A camera crane swings by hand on a short upright spindle, which turns with the yoke above it inside a fixed housing.

Requirements, with heights from the housing's underside:
- Two taper roller bearings, 40 mm bore, 18 mm of seat each. The outward faces of their inner rings lie at 2 and 66 mm.
- Below, a cap 50 mm across bears on the lower ring, drawn up by a knob with an M8 stud that reaches to 21 mm. A peel shim of about 0.5 mm between cap and spindle sets the preload.
- Above, a ring with a 30 mm bore lies from 68 to 76 mm. The yoke stands on it, with a 30 mm recess up to 86 mm. An M10 screw comes down through the yoke to 67 mm.
- Load: 750 N down and 120 N·m of tilting.
- Greased bearings, dry surroundings.
- 60 a year.

Bearing seats that must run true and take a press fit call for steel, so I turn the spindle from C45 bar and cut both seats in one chucking. It is only oiled, since grease covers it in use.

The shank is 40.01 mm for a light press. At 120 N·m its bending stress is 120,000/6,283 = 19 MPa. It ends at 2.5 mm, half a millimetre short of the cap, which is the shim's room.

A collar 50 mm across and 2 mm thick sits on the upper ring and carries the yoke's ring. The M10 screw clamps the yoke stack against it. To hold 120 N·m about the collar's edge, the screw needs 120/0.025 = 4.8 kN, well within an M10's preload.

Above the collar a 29.95 mm pilot centres both ring and yoke. It stops at 85.5 mm, so the recess never bottoms on it. Both ends are tapped 22 mm deep.

The part in OpenSCAD (millimetres):

```openscad
// Spindle.

$fn = 96;

PITCH = [[3, 0.5], [4, 0.7], [5, 0.8], [6, 1], [8, 1.25], [10, 1.5], [12, 1.75], [16, 2]];
RUN = 0.05;  // a running or slip fit comes off the shaft by this
JOURNAL_FIT = 0.01;
PILOT_D = 30;
SWING_H = 66;
TAPER = [40, 68, 19, 14.5];  // bearing 32008: bore, outside, width, width of the cup
TAPER_LOW = 2;
PRELOAD_SHIM = 0.5;
SPINDLE_COLLAR = [50, 2];
SPINDLE_TOP = 86;
eps = 0.01;

function pitch(m) = lookup(m, PITCH);
function core_drill(m) = round((m - pitch(m) + 0.01) * 10) / 10;

// A blind thread down from z = 0, with its core hole three pitches deeper.
module tap(m, depth) {
    core = core_drill(m);
    deep = depth + 3 * pitch(m);
    tip = core / 2 / tan(59);
    rotate_extrude()
        polygon([
            [0, -deep - tip],
            [core / 2, -deep],
            [core / 2, -depth],
            [m / 2, -depth],
            [m / 2, eps],
            [0, eps]
        ]);
}

module spindle() {
    d = TAPER[0] + JOURNAL_FIT;
    end = TAPER_LOW + PRELOAD_SHIM;
    collar = SWING_H + SPINDLE_COLLAR[1];
    pilot = PILOT_D - RUN;
    top = SPINDLE_TOP - 0.5;
    lead_in = 1;

    difference() {
        rotate_extrude()
            polygon([
                [0, end],
                [d / 2 - lead_in, end],
                [d / 2, end + lead_in],
                [d / 2, SWING_H],
                [SPINDLE_COLLAR[0] / 2, SWING_H],
                [SPINDLE_COLLAR[0] / 2, collar],
                [pilot / 2, collar],
                [pilot / 2, top - lead_in],
                [pilot / 2 - lead_in, top],
                [0, top]
            ]);
        translate([0, 0, end]) rotate([180, 0, 0]) tap(8, 22);
        translate([0, 0, top]) tap(10, 22);
    }
}

spindle();
```
